A guitar's neck holds six strings that pull 700 N, 7 to 10 mm above its flat face. Measure from the body joint, level with that face. The nut, 6 mm thick, has its string side 349.9 mm ahead, with strings 7 mm apart. The fingerboard is glued on the face, 42.9 mm wide at the nut and 55.2 at the joint. A truss rod, 6 wide and 9 deep, lies under it and reaches 331 mm ahead. A heel block is glued on 40 mm below the face over two 6 x 25 dowels, 12 mm either side of centre and 8 ahead. The six tuning machines need 8.5 mm bushing holes, have plates 16 x 34.5 mm with two screws, and suit a 15 mm head including a 1.5 mm veneer. A strap button screws into the treble flank, 18 ahead and 32 down. The hand must slide freely. Yearly need: 3,000.

Mahogany is stable, light and routs cleanly. The head tilts back 12°, which presses the strings into the nut; its tip then reaches 49 mm below the face, so a 51 mm plank holds the whole piece.

The shaft is 15.5 mm deep at the nut and 17.5 near the heel, rounded for the hand. The rod's channel, 6.2 x 9.2 mm, leaves 6.4 mm of wood beneath it and stops 15 mm short of the nut, so it stays out of the bend to the head. That bend is still the weak spot in a fall, because the grain runs out at 12°.

The head is 13.5 mm thick. The posts stand 42.5 mm apart, which leaves 8 mm between machine plates. Face, head and back are routed in turn; the holes for bushings, screws and dowels are then drilled in a jig.

The model, in CadQuery:

```python
"""Neck."""

import cadquery as cq
from math import cos, pi

NECK_DEPTH = 100
SIDE_T = 2.5
BIND_H = 6
NECK_BLOCK_T = 32
SCALE = 630.94
BODY_FRET = 14
NUT_Y = -SCALE * (1 - 2 ** (-BODY_FRET / 12))
NUT_W, NUT_T, JOINT_W = 42.9, 6, 55.2
SHAFT_NUT, SHAFT_HEEL = 15.5, 17.5  # depth of the neck's wood
HEEL_Y, HEEL_R, HEEL_H = -64, 32, NECK_DEPTH - BIND_H
HEEL_STEP, HEEL_ROWS = 20, [(26.8, 19), (27.3, 30), (27.2, 38), (22.5, 32)]  # half width and depth of the round, at each step of angle round the hollow
HEEL_CAP = (15.5, 22)
HEEL_JOINT = -40
PEGS = [(-12, -8), (12, -8)]
PEG_L = 25
PEG_HOLE = 6.05
HEAD_ANGLE = 12
HEAD_L = 171
HEAD_T = 13.5
TIP_R = 3
HEAD_EDGE = [(NUT_W / 2, 0), (NUT_W / 2, -7), (31, -35.5), (35.3, -HEAD_L)]
POSTS = [(19.5, -47), (19, -89.5), (21, -132)]
POST_HOLE = 8.5
TUNER_SCREWS = (10, -16.5)
TUNER_PILOT = 1.4
TUNER_DEPTH = 10
STRAP_PILOT, STRAP_DEPTH = 2.5, 16
TRUSS_ROD_L = 380
TRUSS_ROD_W = 6
TRUSS_ROD_H = 9
TRUSS_ROD_NUT_L = 14
ROD_Y = SIDE_T + NECK_BLOCK_T + TRUSS_ROD_NUT_L + 0.5  # the barrel stands out of the neck block, where an ISO 2936 key reaches it from the soundhole
CHANNEL_L, CHANNEL_W, CHANNEL_DEPTH = TRUSS_ROD_L - ROD_Y + 4, TRUSS_ROD_W + 0.2, TRUSS_ROD_H + 0.2  # with room for silicone
HEAD = cq.Location((0, NUT_Y - NUT_T, 0), (1, 0, 0), HEAD_ANGLE)
STRAP = cq.Plane(cq.Vector(-21.9, -18, -32), cq.Vector(0.32, -0.91, 0), cq.Vector(-0.91, -0.32, -0.27))
TUNERS = [(-x, y) for x, y in POSTS] + POSTS[::-1]  # treble to bass


def half_width(y):
    return (JOINT_W + (NUT_W - JOINT_W) * y / NUT_Y) / 2


def both_sides(half):
    return half + [(-x, y) for x, y in half[::-1]]


head_plan = (
    cq.Sketch()
    .polygon(both_sides(HEAD_EDGE[::-1]) + [HEAD_EDGE[-1]])
    .vertices("not(<Y or >Y)")
    .fillet(25)
    .reset()
    .vertices("<Y")
    .fillet(TIP_R)
    .reset()
    .faces()
    .val()
)


def quarter_ellipse(x, z, round_x, round_z, start):
    arc = cq.Edge.makeCircle(1, angle1=start, angle2=start + 90)
    return arc.transformGeometry(cq.Matrix([[round_x, 0, 0, x], [0, round_z, 0, z], [0, 0, 1, 0]]))


def neck_section(place, half, depth, round_x, round_z):
    """A section across the neck, hanging from its flat face; both lower corners are quarter ellipses."""
    x, z = half - round_x, round_z - depth
    section = cq.Wire.assembleEdges([
        cq.Edge.makeLine(cq.Vector(half, z), cq.Vector(half, 0)),
        cq.Edge.makeLine(cq.Vector(half, 0), cq.Vector(-half, 0)),
        cq.Edge.makeLine(cq.Vector(-half, 0), cq.Vector(-half, z)),
        quarter_ellipse(-x, z, round_x, round_z, 180),
        cq.Edge.makeLine(cq.Vector(-x, -depth), cq.Vector(x, -depth)),
        quarter_ellipse(x, z, round_x, round_z, 270),
    ])
    return section.moved(place * cq.Location(cq.Plane.XZ()))


def shaft_section(y, depth):
    return neck_section(cq.Location((0, y, 0)), max(half_width(y), NUT_W / 2), depth, half_width(y) - 1, depth - 2)


def head_section(y, share):
    """share: 1 is as round as the shaft, 0 as flat as the head."""
    half = cq.Edge.makeLine(cq.Vector(0, y), cq.Vector(50, y)).intersect(head_plan).Edges()[0].Length()
    place = HEAD * cq.Location((0, y, 0), (1, 0, 0), -HEAD_ANGLE * share)
    return neck_section(place, half, HEAD_T + share ** 4, 1.5 + (half - 2.5) * share, 1.5 + (HEAD_T - 3) * share)


def heel_section(angle, run, half, round_z):
    """The sections fan round the hollow of the heel, and reach on past the joint."""
    hollow = cq.Location((0, HEEL_Y, -SHAFT_HEEL - HEEL_R), (1, 0, 0), -angle)
    return neck_section(hollow * cq.Location((0, run, HEEL_R + 60)), half, 60, half - 1, round_z)


def neck_body():
    at_nut = shaft_section(NUT_Y - NUT_T, SHAFT_NUT)
    throat = [head_section(-6 * k, (1 + cos(pi * k / 7)) / 2) for k in range(1, 8)]
    heel = [heel_section(HEEL_STEP * k, 0, *row) for k, row in enumerate([(half_width(HEEL_Y), SHAFT_HEEL - 2), *HEEL_ROWS])]
    heel_end = heel_section(HEEL_STEP * len(HEEL_ROWS), 58, *HEEL_CAP)
    head_end = neck_section(HEAD * cq.Location((0, -HEAD_L, 0)), HEAD_EDGE[-1][0], HEAD_T, 1.5, 1.5)
    shaft = [shaft_section(HEEL_Y, SHAFT_HEEL), shaft_section(NUT_Y, SHAFT_NUT), at_nut]

    # the head's rounded corners
    plan = cq.Solid.extrudeLinear(head_plan, cq.Vector(0, 0, 4 * HEAD_T)).translate(cq.Vector(0, 0, -2 * HEAD_T))
    corners = cq.Workplane(origin=(0, -HEAD_L, 0)).box(100, 2 * TIP_R - 0.5, 4 * HEAD_T).cut(cq.Workplane(obj=plan))

    pegs = (
        cq.Workplane(origin=(0, 0, HEEL_JOINT - (PEG_L + 2) / 2))
        .pushPoints(PEGS)
        .circle(PEG_HOLE / 2)
        .extrude(PEG_L + 2)
    )
    return (
        cq.Workplane(obj=cq.Solid.makeLoft(heel))
        .union(cq.Workplane(obj=cq.Solid.makeLoft([heel[-1], heel_end])))
        .intersect(cq.Workplane(origin=(0, -100, -HEEL_H / 2)).box(100, 200, HEEL_H))
        .union(cq.Workplane(obj=cq.Solid.makeLoft(shaft, True)))
        .union(cq.Workplane(obj=cq.Solid.makeLoft([at_nut, *throat])))
        .union(cq.Workplane(obj=cq.Solid.makeLoft([throat[-1], head_end])))
        .cut(cq.Workplane(obj=corners.val().moved(HEAD)))
        .cut(pegs)
    )


joint = cq.Workplane(origin=(0, 0, HEEL_JOINT - HEEL_H / 2)).box(100, 100, HEEL_H)

# truss rod channel
channel = cq.Workplane().slot2D(2 * CHANNEL_L, CHANNEL_W, 90).extrude(-CHANNEL_DEPTH)

posts = cq.Workplane(cq.Plane(HEAD)).pushPoints(TUNERS).circle(POST_HOLE / 2).extrude(-2 * HEAD_T)
screws = (
    cq.Workplane(cq.Plane(HEAD))
    .workplane(offset=-HEAD_T - TUNER_DEPTH)
    .pushPoints([(x, y + v) for x, y in TUNERS for v in TUNER_SCREWS])
    .circle(TUNER_PILOT / 2)
    .extrude(2 * TUNER_DEPTH)
)
strap = cq.Workplane(STRAP).workplane(offset=-STRAP_DEPTH).circle(STRAP_PILOT / 2).extrude(2 * STRAP_DEPTH)

neck = neck_body().cut(joint).cut(channel).cut(posts).cut(screws).cut(strap)

result = neck
```
